- Encloses and carries a grinder's three-stage gear train. 100,000 a year.
- Datum: output axis and the case's front face; lengths rearward, positions as (across, up).
- Front bush: 32 mm outside from 0 to 16.5, then a 39 × 3.5 flange behind that; load 227 N.
- Two steel pins, 70 mm long from 2.5: 6 mm at (10.2, −90.3), 8 mm at (−8.7, −52.3). A separate cover holds their rear ends with 0.1 mm of play. Gear hubs start at 11.7.
- Wheels over their tips: 88.4 mm on the output axis, 69.4 on the 6 mm pin, 71.5 on the 8 mm pin.
- Cover closes it at 77.5.
- In front: a socket with four 9 mm posts on 60 × 44, ending at the front face and bored 4.5 mm for 4.2 mm screws from inside the case to the cowl, and a sliding plate on them whose rear is 2.2 before the face. Cowl bosses at (±28, −108).
- Torque 12 N m; grease; warm.

The wheels set the room: 93 × 172 mm with 36 mm corners, which leaves over 1 mm round every wheel. The lower corner follows the wheel on the 6 mm pin. Polyamide with 30 % glass holds the shafts stiffly and insulates; walls are 3 mm, with 0.6° of draft toward the open rear.

Both pins are held at both ends, so their spacing must match the cover's. Moulding alone would scatter too much. Their seats are therefore cored small and reamed in one set-up, 0.07 mm under the pins for a press fit, over about 8.5 mm of depth.

The bush's seat has nine small ribs that crush as it is pressed in, so it needs no machining. Four rings on the front face, bored 9.1 mm, centre the socket's posts and take the torque; they also keep the sliding plate on its posts with 0.35 mm of room. Four screw bosses at the rim hold the cover.

The model, in CadQuery:

```python
"""Gear case. Cored: as moulded, before both pins' seats are reamed in one set-up.

z runs rearward along the output axis, with the case's front face at 27.5, not at 0; y is up.
"""

from math import cos, radians, sin, tan
import cadquery as cq

POSTS = (60, 44)
POST_D = 9
SLIDE_T = 3.04
SLIDE_AT = 22.25
CASE_FRONT, CASE_BACK, CASE_WALL, CASE_DRAFT = 27.5, 105, 3, 0.6
CASE, CASE_R, CASE_AT = (93, 172), 36, -40.5
CASE_SCREWS = [(u, v) for u in (-41.5, 41.5) for v in (40, -121)]
MOUNTS = [(-28, -108), (28, -108)]
PILOT, CLEAR = 3.3, 4.5  # for tapping screws 4.2
FRONT_BUSH = (25, 32, 20, 39, 3.5)
FRONT_SEAT = 44
GEAR_PINS = (6, 8)
GEAR_PIN_L = 70
GEAR_PIN_AT = 30
HUB_WALL = 2.5
HUB_ENDS = (39.2, 90)
HUB_PLAY, CRUSH = 0.35, 0.25  # at each end of a hub; how tight a seat's ribs are
PIN_GRIP, PIN_FLOORS = 0.07, (GEAR_PIN_AT - 0.2, GEAR_PIN_AT + GEAR_PIN_L + 0.7)  # how tight a pin is in the case; its seats' floors in case and cover
CORE_STOCK, REAM_STOCK, REAM_SHORT = 1.2, 0.2, 0.5  # how far under size those seats are cored, and milled; how far off the floor the reamer stops
STAGES = ((1, 14, 68, 0.3, 80.5, 88.5), (1.25, 12, 56, 0.4, 65.5, 79), (2, 10, 43, 0.4, 40, 64))
LINES = (87, -63.5, -99.5)  # the way from each wheel to its pinion


def slope(angle):
    return tan(radians(angle))


def polar(r, angle, centre=(0, 0)):
    return centre[0] + r * cos(radians(angle)), centre[1] + r * sin(radians(angle))


def centres(stage):
    return stage[0] * (stage[1] + stage[2]) / 2


SECOND_AT = polar(centres(STAGES[2]), LINES[2])
FIRST_AT = polar(centres(STAGES[1]), LINES[1], SECOND_AT)


def peg(d0, d1, z0, z1, places=((0, 0),)):
    """A round boss or hole from z0 to z1, at the places given."""
    if d0 == d1:
        solid = cq.Solid.makeCylinder(d0 / 2, z1 - z0)
    else:
        solid = cq.Solid.makeCone(d0 / 2, d1 / 2, z1 - z0)
    return (
        cq.Workplane("XY", origin=(0, 0, z0))
        .pushPoints(places)
        .eachpoint(lambda loc: solid.moved(loc))
    )


def pilot_hole(mouth, end, places):
    """A cored hole for a tapping screw."""
    sizes = sorted([(mouth, PILOT + 0.12), (end, PILOT + 0.12 - 2 * abs(end - mouth) * slope(0.55))])
    return peg(sizes[0][1], sizes[1][1], sizes[0][0], sizes[1][0], places)


def case_outline(z, grow):
    """The gear room's outline at z, grown by so much."""
    grow += (z - CASE_FRONT) * slope(CASE_DRAFT)
    outline = (
        cq.Sketch()
        .rect(CASE[0] + 2 * grow, CASE[1] + 2 * grow)
        .vertices()
        .fillet(CASE_R + grow)
        .reset()
    )
    return cq.Workplane("XY", origin=(0, CASE_AT, z)).placeSketch(outline)


def ribbed_seat(d, z0, z1, ribs):
    """The room for a bush that is pressed in: a close bore with ribs that crush."""
    base = cq.Workplane("XY", origin=(0, 0, z0))
    bore = base.circle(d / 2 - 0.03).extrude(z1 - z0)
    return bore.cut(
        base.polarArray((d - CRUSH) / 2 + 0.8, 30, 360, ribs).circle(0.8).extrude(z1 - z0)
    )


def pin_seat(d, mouth, floor, cored, place):
    """The room for a gear pin's end: reamed to a step near its floor, or only cored."""
    step = floor + REAM_SHORT
    if cored:
        return peg(d - CORE_STOCK - 0.2, d - CORE_STOCK, step, mouth, [place])
    return peg(d, d, step, mouth, [place]).union(
        peg(d - REAM_STOCK, d - REAM_STOCK, floor, mouth, [place])
    )


cored = False

floor = CASE_FRONT + CASE_WALL
room = (
    case_outline(floor, 0)
    .extrude(CASE_BACK - floor, taper=-CASE_DRAFT)
    .faces("<Z")
    .edges()
    .fillet(1)
)
case = (
    case_outline(CASE_FRONT, CASE_WALL)
    .extrude(CASE_BACK - CASE_FRONT, taper=-CASE_DRAFT)
    .faces("<Z")
    .edges()
    .fillet(4)
    .union(peg(POST_D, POST_D + 0.5, CASE_BACK - 17, CASE_BACK, CASE_SCREWS))
    .cut(room)
    .union(peg(FRONT_BUSH[3] + 0.4, FRONT_BUSH[3], floor, FRONT_SEAT))
    .cut(ribbed_seat(FRONT_BUSH[1], CASE_FRONT, FRONT_SEAT, 9))
)

for place, pin in zip((FIRST_AT, SECOND_AT), GEAR_PINS):
    case = case.union(
        peg(pin + 2 * HUB_WALL + 1.3, pin + 2 * HUB_WALL + 1, floor, HUB_ENDS[0] - HUB_PLAY, [place])
    ).cut(pin_seat(pin - PIN_GRIP, HUB_ENDS[0], PIN_FLOORS[0], cored, place))

# rings centre the socket's posts and keep the lock slide on them
posts = [(u * POSTS[0] / 2, v * POSTS[1] / 2) for u in (-1, 1) for v in (-1, 1)]
case = (
    case.union(peg(POST_D + 4, POST_D + 4.2, SLIDE_AT + SLIDE_T + 0.35, CASE_FRONT, posts))
    .cut(peg(POST_D + 0.2, POST_D + 0.1, SLIDE_AT, CASE_FRONT, posts))
    .cut(peg(CLEAR, CLEAR, CASE_FRONT, floor, posts + MOUNTS))
    .cut(pilot_hole(CASE_BACK, CASE_BACK - 14.5, CASE_SCREWS))
)

result = case
```
